A drone's camera gimbal, 120 g in all, hangs from a 2 mm thick belly bracket and must be shielded from rotor vibration at 38 Hz. Two foam pads, 30 x 28 mm and 6 mm thick when free, lie above and below the bracket and should each be squeezed to 4 mm; this part presses on the upper one and ties it to the gimbal's mount under the lower one. Pads and bracket have 8 mm holes, 8 mm either side of the centre, through which M2 x 20 bolts pass up from the 3 mm thick mount. There are 36 mm between the body's rails, and the deck's underside is 14 mm above the bracket's top. Two screw ends hang from the deck, 10.6 mm above the bracket's top, 6.5 mm ahead of the line through the holes and 13.5 mm either side of the centre. A 3 g landing loads it with 3.5 N. Make ten a year.

If a bolt or spacer touched the bracket, vibration would bypass the foam. So the plate carries its own spacers: two posts, 4.6 mm across, that pass the 8 mm holes with 1.7 mm to spare all round.

The posts are 4 + 2 + 4 = 10 mm long and stand on the mount. They set both pads to 4 mm however hard the bolts are tightened, and the bolts squeeze the posts, not the foam. A 2.2 mm hole runs through each, which leaves a 1.2 mm wall.

The plate covers the whole pad, 30 x 28 mm, and is 2 mm thick. The squeezed foam pushes on it all the time: a firm one, at 20 kPa over 740 mm², with 15 N. With the landing's 3.5 N on top, the plate bends at the posts with about 4.4 MPa, which is little for PETG. Its top stays 4.6 mm below the hanging screws. Plate, posts, nut and mount use 17.2 mm of the 20 mm bolt. The bolts' ends stand 5 mm above the plate, 0.4 mm higher than the screw ends, but 8.5 mm away from them, centre to centre, and 3 mm below the deck.

The firm foam is the worst case for the plate, not the one to buy. 15 N at 2 mm of squeeze is about 7.5 N/mm for each pad, and on two such pads the 120 g gimbal bounces at about 56 Hz, so the rotor's 38 Hz would come through, even stronger. Shielding begins only below 27 Hz: squeezed to 4 mm, each pad must push with well under 3.4 N, or 4.6 kPa. This takes the push to grow evenly with the squeeze, so the chosen foam still has to be tried at 38 Hz.

It is printed in PETG upside down, with the flat face on the bed and the posts upright, so nothing needs support.

CAD program (build123d, mm):

```python
"""Damper plate. Lies on the upper pad, at z = 0; the mount is bolted to its posts."""

from build123d import *

SIDES = (-1, 1)
Z = Vector(0, 0, 1)
FOOT = (Align.CENTER, Align.CENTER, Align.MIN)
CUT = Mode.SUBTRACT
CLEAR = {2: 2.2, 2.2: 2.5, 2.5: 2.8, 2.9: 3.2, 3: 3.4}
BRACKET_T = 2
DAMPER = (30, 28, 6)
DAMPER_GAP = 4
DAMPER_BOLT_Y = 8
DAMPER_POST = 4.6
DAMPER_PLATE_T = 2


def seat(at, way=Z, across=None):
    """The place of a part whose z points along way."""
    return Location(Plane(at, x_dir=across, z_dir=way))


def boss(at, way, d, length, mode=Mode.ADD):
    with Locations(seat(at, way)):
        Cylinder(d / 2, length, align=FOOT, mode=mode)


def hole(at, way, d, depth):
    boss(at, way, d, depth, CUT)


def make_case(size, corner=2, edge=0.8):
    """A rounded box that stands on z = 0."""
    with BuildPart() as case:
        with BuildSketch():
            RectangleRounded(size[0], size[1], corner)
        extrude(amount=size[2])
        if edge:
            fillet(case.edges().group_by(Axis.Z)[-1], edge)
    return case.part


drop = 2 * DAMPER_GAP + BRACKET_T
with BuildPart() as plate:
    add(make_case((*DAMPER[:2], DAMPER_PLATE_T), 1, 0))
    for s in SIDES:
        boss((0, s * DAMPER_BOLT_Y, 0), -Z, DAMPER_POST, drop)
        hole((0, s * DAMPER_BOLT_Y, -drop), Z, CLEAR[2], drop + DAMPER_PLATE_T)

result = plate.part
```
